Somebody with wet hands lifts the full dirt basket out of the pool robot, carries it to the bin and opens it. Your part is the lid they do it with: it closes the basket, carries it, 50 N in all, and comes off without tools.

Datum: the basket's rim plane, x across, y forward. The rim's outline runs through (±90, -64), (±90, 45) and (±42, 112), corners rounded 7, 10 and 10 mm, with a 2.4 mm wall inside it. On each side the polypropylene basket has a lug from x = 89.7 to 92, y = 5 to 19, with a flat ledge facing down 14 mm below the rim and a sloping top. The robot's canopy leaves 50 mm above the rim on the centre line.

The robot sinks by itself, so the lid mustn't hold air. Chlorinated water; 20,000 a year.

Polypropylene takes repeated bending and chlorine, so lid, handle and latches come as one moulding.

The roof is a dome 18 mm high, which adds room for dirt. It rises gently toward the front, where two 2 mm holes let the last air out. Above it stands a loop handle whose opening is 94 mm wide at the top and 20.5 mm high, enough for four fingers. Its top is 47 mm above the rim, under the canopy. The handle is a channel with a floor of about 2.6 mm and sides that thin from 2.6 mm at the foot to 2.0 mm at the top, since a solid bar would sink and cool slowly.

Two arms, 26 mm wide, hang outside the basket and hook under its lugs through 15 mm windows. Each carries 25 N on about 20 mm2 beside the window, or 1.2 MPa. A lip at the foot of each arm lets a finger pull it free. Lifting the handle bows the lid upward and swings the arms inward, so the load tightens the catch. Two short ribs inside the rim locate the lid.

The model, in build123d:

```python
"""Basket lid. Heights count from the floor under the robot, so the basket's rim plane lies at z = 194. Two latches hook over the basket's lugs from outside: a finger under the lip frees them, and the pull of the handle draws them tighter."""

import math
from build123d import *

BASKET = ((90, -64, 7), (90, 45, 10), (42, 112, 10), (-42, 112, 10), (-90, 45, 10), (-90, -64, 7))
BASKET_TOP = 194
BASKET_WALL = 2.4
BASKET_DOME = 18
CATCH_X, CATCH_Y, CATCH_Z = BASKET[0][0] + 0.3, 12, BASKET_TOP - 14      # the inside of the lid's latches, and the ledge of the basket's lugs
CATCH_W = 14
CATCH_ARM_W = 26
GRIP_W, GRIP_H, GRIP_DEPTH = 94, 20.5, 14      # the opening of the lid's handle
X, Y, Z = Vector(1, 0, 0), Vector(0, 1, 0), Vector(0, 0, 1)
PLAN = Plane.XY
FACE = Plane.XZ


def join(*solids):
    add(list(solids), clean=False)


def cut(*solids):
    add(list(solids), mode=Mode.SUBTRACT, clean=False)


def paired(*solids):
    """Each solid and its mirror image on the left side."""
    return [*solids, *(s.mirror(Plane.YZ) for s in solids)]


def slope(degrees):
    return math.tan(math.radians(degrees))


def rect(w, h, r=0, at=(0, 0)):
    return [(at[0] + i * w / 2, at[1] + j * h / 2, r) for i, j in ((1, -1), (1, 1), (-1, 1), (-1, -1))]


def symmetric(half):
    return [*half, *((-p[0], *p[1:]) for p in half[::-1] if p[0])]


def corners(points):
    """Each corner (u, v, radius) with the directions into it and out of it."""
    p = [Vector(q[0], q[1]) for q in points]
    return [(p[k], q[2] if len(q) > 2 else 0, (p[k] - p[k - 1]).normalized(), (p[(k + 1) % len(p)] - p[k]).normalized()) for k, q in enumerate(points)]


def inset(points, by):
    """The same outline, smaller by so much all round."""
    hand = math.copysign(1, sum(a[0] * b[1] - a[1] * b[0] for a, b in zip(points, [*points[1:], points[0]])))
    moved = [(p + Z.cross(a + b) * (hand * by / (1 + a.dot(b))), r and max(r - hand * by * math.copysign(1, a.cross(b).Z), 0.3)) for p, r, a, b in corners(points)]
    return [(p.X, p.Y, r) for p, r in moved]


def outline(points):
    """A closed wire through corners, rounded where a radius is given."""
    ends, edges = [], []
    for p, r, a, b in corners(points):
        half = math.acos(max(-1, min(1, a.dot(b)))) / 2
        ends.append((p - a * r * math.tan(half), p + (b - a).normalized() * r * (1 / math.cos(half) - 1) if r else None, p + b * r * math.tan(half)))
    for (start, middle, end), following in zip(ends, [*ends[1:], ends[0]]):
        edges += [Edge.make_three_point_arc(start, middle, end)] if middle else []
        edges.append(Edge.make_line(end, following[0]))
    return Wire(edges)


def prism(points, plane, root, tip, draft=0):
    """An outline drawn from root to tip along the plane's normal; it narrows toward the tip by its draft."""
    base = plane.offset(root) * outline(points)
    if not draft:
        return Solid.extrude(Face(base), plane.z_dir * (tip - root))
    return Solid.make_loft([base, plane.offset(tip) * outline(inset(points, abs(tip - root) * slope(draft)))], ruled=True)


def block(x0, x1, y0, y1, z0, z1):
    return Solid.make_box(x1 - x0, y1 - y0, z1 - z0, Plane((x0, y0, z0)))


def post(at, way, d, length, draft=0):
    """A round post or hole of diameter d at its foot; a negative draft widens it."""
    plane = Plane(at, z_dir=way)
    return Solid.make_cone(d / 2, d / 2 - length * slope(draft), length, plane) if draft else Solid.make_cylinder(d / 2, length, plane)


def beyond(at, way, reach=700):
    """Everything on one side of a plane."""
    return prism(rect(2 * reach, 2 * reach), Plane(at, x_dir=X if abs(Vector(way).X) < 0.5 else Y, z_dir=way), 0, reach)


def basket_dome(by=0, base=BASKET_TOP):
    """Its roof rises toward the vents at the front."""
    top = BASKET_TOP + BASKET_DOME - by
    return prism(inset([(x, y, 26) for x, y, _ in BASKET], 6 + 1.15 * by + (base - BASKET_TOP) * slope(30)), PLAN, base, top + 2, 30) - beyond((0, CATCH_Y, top), (0, -slope(0.8), 1))


def grip_outline(by=0):
    """The handle's opening, and so far round it."""
    top = BASKET_TOP + BASKET_DOME
    return symmetric([(GRIP_W / 2 + 15 + 1.2 * by, top - 2), (GRIP_W / 2 + 0.55 * by, top + GRIP_H + by, 8 + by)])


def grip_opening(reach=0):
    front = CATCH_Y + GRIP_DEPTH / 2 + 0.5
    return prism(grip_outline(), FACE, -front, GRIP_DEPTH + 1 + reach - front, -0.8)


def catch_windows(reach=0):
    return paired(block(CATCH_X - 0.2, CATCH_X + 3 + reach, CATCH_Y - CATCH_W / 2 - 0.5, CATCH_Y + CATCH_W / 2 + 0.5, CATCH_Z - 0.2, CATCH_Z + 8))


top, rim, knee = BASKET_TOP + BASKET_DOME, BASKET_TOP + BASKET_WALL, CATCH_Z - 3.5
arm = [(CATCH_X - 2, BASKET_TOP), (CATCH_X, BASKET_TOP), (CATCH_X + 0.2, knee), (CATCH_X + 4.2, knee - 5), (CATCH_X + 5.6, knee - 3.9), (CATCH_X + 2, knee + 0.6), (CATCH_X + 1.9, rim, 1.5), (CATCH_X - 2, rim)]
across_grip = lambda by: prism(grip_outline(by), FACE, -CATCH_Y - GRIP_DEPTH, -CATCH_Y + GRIP_DEPTH)
along_grip = lambda deep, draft: prism(rect(200, deep, 0, (0, CATCH_Y)), PLAN, top - 3, top + GRIP_H + 10, draft)
with BuildPart() as handle:
    join(across_grip(8.5) & along_grip(GRIP_DEPTH, 0.6))
    cut(along_grip(GRIP_DEPTH - 5.4, -0.6) - across_grip(2.6), grip_opening())
with BuildPart() as lid:
    join(prism(BASKET, PLAN, BASKET_TOP, rim, 1), basket_dome(), handle.part)
    cut(basket_dome(BASKET_WALL, BASKET_TOP - 1), *paired(post((20, 85, top + 2), -Z, 2, 4)))      # two vents let the air out as the robot sinks
    join(*paired(prism(arm, FACE, -CATCH_Y - CATCH_ARM_W, -CATCH_Y + CATCH_ARM_W) & prism(rect(200, CATCH_ARM_W, 0, (0, CATCH_Y)), PLAN, rim, knee - 6, 1)))
    cut(*catch_windows())
    join(prism(rect(60, 1.6, 0, (0, BASKET[0][1] + 3.4)), PLAN, BASKET_TOP, BASKET_TOP - 3), prism(rect(50, 1.6, 0, (0, BASKET[2][1] - 3.4)), PLAN, BASKET_TOP, BASKET_TOP - 3))

result = lid.part
```
